The battery hatch of a cave rover is opened on site at every pack change, with muddy hands. Its seal has to survive that and keep drips off the battery.

- Rim of the battery tub: opening 74 × 73 mm with 2 mm corners, in a flange of 82 × 96 mm with 7 mm corners. The centre of both is the datum.
- Four collars, 7.4 mm across, at (±28, ±43) mm; they stop the flat hatch 2 mm above the flange.
- The pack and its plug pass through with little to spare, so nothing may overhang the opening.
- It should stay in place with the hatch off, yet lift out for washing.
- Five a year, plus spares.

It must spring back after many openings and come out to be washed. A loose frame of closed-cell EPDM foam does both: 3 mm thick, it is squeezed by a third when the hatch meets its collars, which keeps the foam from being crushed.

The frame fills the flange, 82 × 96 mm outside. Its opening equals the tub's, 74 × 73 mm, so the pack can't catch it. That leaves 4 mm of foam along two sides and 11.5 mm along the two with the screws.

Four 7.5 mm holes drop over the collars and hold it without glue. Between each hole and the opening 2.75 mm of foam remains, so water that creeps down a screw still meets a closed band.

Laser cutting from sheet needs no die, and spares come from the same drawing.

The part in CadQuery (millimetres):

```python
"""Hatch seal."""

import cadquery as cq

box_wall = 2
seal_t = 3
battery_w = 70
pad_gap = 1.5
tub_l = 78
tub_w = battery_w + 2 * (pad_gap + box_wall)
hatch_l = 82
hatch_w = 96
hatch_r = 7
hatch_collar = 7.4
hatch_screws = [(x, y) for x in (-28, 28) for y in (-43, 43)]

opening = (
    cq.Workplane("XY")
    .rect(tub_l - 2 * box_wall, tub_w - 2 * box_wall)
    .extrude(seal_t)
    .edges("|Z")
    .fillet(2)
)

seal = (
    cq.Workplane("XY")
    .rect(hatch_l, hatch_w)
    .extrude(seal_t)
    .edges("|Z")
    .fillet(hatch_r)
    .cut(opening)
    .faces(">Z")
    .workplane(origin=(0, 0, seal_t))
    .pushPoints(hatch_screws)
    .hole(hatch_collar + 2 * 0.05)
)

result = seal
```
